Where each arm of a spray drone enters the hub, water must be kept out of the electronics. A hand-tightened cap closes on a threaded spigot round the arm; this part fills the space between them.

- Datum: the hub's face, measured outward along the arm.
- The arm is 30 × 34 mm with 11 mm corner radii.
- The spigot's bore is 42.6 mm and ends at 7 mm.
- The cap's flat inner face stops at 9.2 mm. The arm passes it through a round hole of 38 mm. Between spigot and cap face the room widens to 48.9 mm.
- The arm is pushed through when the part is already in place, and pulled out again for repair.
- Mist, farm chemicals, daily hosing, up to 45 °C.
- 18,000 a year.

The cap can only push along the arm, but the leak paths run along arm and bore. Rubber turns the one into the other: squeezed endwise, it spreads sideways. EPDM stands water and weather, and a plain ring with one section needs only a simple press mould.

The ring is 9.6 mm long. The cap presses it through a 1 mm washer, which stops at 8.2 mm, a squeeze of 1.4 mm. The ring's free section is 450 mm², so its volume is 450 × 9.6 = 4,320 mm³. Squeezed to 8.2 mm over its whole end, the section averages 527 mm². The gap between arm and spigot is 509 mm², so the rubber fills it, and the wider room beyond the spigot takes the rest.

Without the washer it would not. The cap's round hole leaves up to 4 mm open beside the arm's flats, so the cap alone would press only about 230 of the ring's 450 mm². The same squeeze would push at most 230 × 1.4 = 322 mm³ aside, while the spigot has (509 − 450) × 7 = 413 mm³ to fill, and some of the rubber would escape through the hole. The arm would then be sealed by the ring's light grip alone, which is too little for daily hosing.

The washer is asked of the cap's designer: stainless steel, 1 mm thick, 46 mm outside to pass the cap's thread, with an opening of 30.6 × 34.6 mm and 11.3 mm corner radii. Cap and washer are slipped onto the arm's root, in that order, before the arm is pushed through the ring.

The outside is 41.2 mm, which drops into the 42.6 mm bore by hand. The opening follows the arm's shape, 0.3 mm smaller all round, so the ring already grips the arm before the cap is tight.

The model, in CadQuery:

```python
"""Root seal. Along x; through a washer, the cap presses it against the hub, the stub and the arm."""

import cadquery as cq

ARM_W = 30
ARM_H = 34
ARM_CORNER = 11
CAP_LENGTH = 12
CAP_FLANGE = 2.8
WASHER_T = 1  # between ring and cap, shaped to the arm, so that the ring's whole end is pressed
SEAL_SQUEEZE, SEAL_D = 1.4, 41.2


def arm_section(grow):
    """The inner arm's section, grown all round."""
    return (
        cq.Sketch()
        .rect(ARM_W + 2 * grow, ARM_H + 2 * grow)
        .vertices()
        .fillet(ARM_CORNER + grow)
    )


length = CAP_LENGTH - CAP_FLANGE - WASHER_T + SEAL_SQUEEZE
seal = (
    cq.Workplane("YZ")
    .circle(SEAL_D / 2)
    .extrude(length)
    .cut(cq.Workplane("YZ").placeSketch(arm_section(-0.3)).extrude(length))
)

result = seal
```
